Two free rollers lead stretch film past the brake roller in the carriage of a wrapping robot. Each stands upright between two plates. Heights are in mm from the lower plate's top.

- The film is 500 wide, from height 13 to 513, and may wander by 8 either way.
- Each end runs in a ball bearing with a 12 mm bore, whose inner ring is 6 wide and 15.6 outside. The rings' faces toward the roller are at heights 1.5 and 530.
- The outer rings are slipped into the plates; the inner rings must sit tight.
- Film pull is up to 185 N, so the film presses with 370 N at most.
- Film speed reaches 65 m/min, and the film itself has to set the roller turning.
- Needed: 1200 a year, for dry rooms.

The film has to spin this roller up, so I want it light. A solid 22.2 mm bar of 6061 aluminium has about 0.55 kg in its face; steel would have 1.6 kg. It is still stiff enough. With 370 N spread over the film's width, it bends by about 0.9 mm in the middle, at a stress of some 25 MPa.

The face is 520 mm long, 10 mm more than the film at each end. Beyond it come necks of 14.5 mm. They touch only the bearings' inner rings, which are 15.6 mm outside, and so can't rub on the parts that stand still. The journals are 12.01 mm, a light press in the bearings, and 6 mm long like the rings.

One bar gives the whole piece, turned at both ends. It stays uncoated, which is enough in dry rooms and keeps the journals to size.

CAD program (CadQuery, mm):

```python
"""Idler roller."""

import cadquery as cq

JOURNAL_FIT = 0.01
BED_Z, HEAD_PLATE_Z = 44, 577  # upper face of the bottom plate, lower face of the top plate
ROLL_Z = 57
FILM_H = 500
ROLLER_Z, ROLLER_TOP = ROLL_Z - 10, ROLL_Z + FILM_H + 10
IDLER_D = 22.225
ROLLER_BEARING, BEARING_FLANGE, NECK_D = (12, 24, 6), 1.5, 14.5  # F6901


def steps(sections, edge=0.5):
    """The outside of a turned piece as (diameter, z) points, from sections (diameter, from, to), with its outer corners chamfered."""
    points = []
    for k, (d, z0, z1) in enumerate(sections):
        before = sections[k - 1][0] if k else 0
        after = sections[k + 1][0] if k + 1 < len(sections) else 0
        points += [(d - 2 * edge, z0), (d, z0 + edge)] if d - before > 3 * edge else [(d, z0)]
        points += [(d, z1 - edge), (d - 2 * edge, z1)] if d - after > 3 * edge else [(d, z1)]
    return points


END_PLAY = 1.5  # over the flanges of the upper bearings, so that the frame cannot pinch the rollers
JOURNAL_Z, JOURNAL_TOP = BED_Z + BEARING_FLANGE, HEAD_PLATE_Z - BEARING_FLANGE - END_PLAY  # the rollers' shoulders
JOURNAL_D, JOURNAL_LENGTH = ROLLER_BEARING[0] + JOURNAL_FIT, ROLLER_BEARING[2]
outside = steps([
    (JOURNAL_D, JOURNAL_Z - JOURNAL_LENGTH, JOURNAL_Z),
    (NECK_D, JOURNAL_Z, ROLLER_Z),
    (IDLER_D, ROLLER_Z, ROLLER_TOP),
    (NECK_D, ROLLER_TOP, JOURNAL_TOP),
    (JOURNAL_D, JOURNAL_TOP, JOURNAL_TOP + JOURNAL_LENGTH),
])

result = (
    cq.Workplane("XZ")
    .polyline([(0, outside[0][1]), *[(d / 2, z) for d, z in outside], (0, outside[-1][1])])
    .close()
    .revolve(360, (0, 0, 0), (0, 1, 0))
)
```
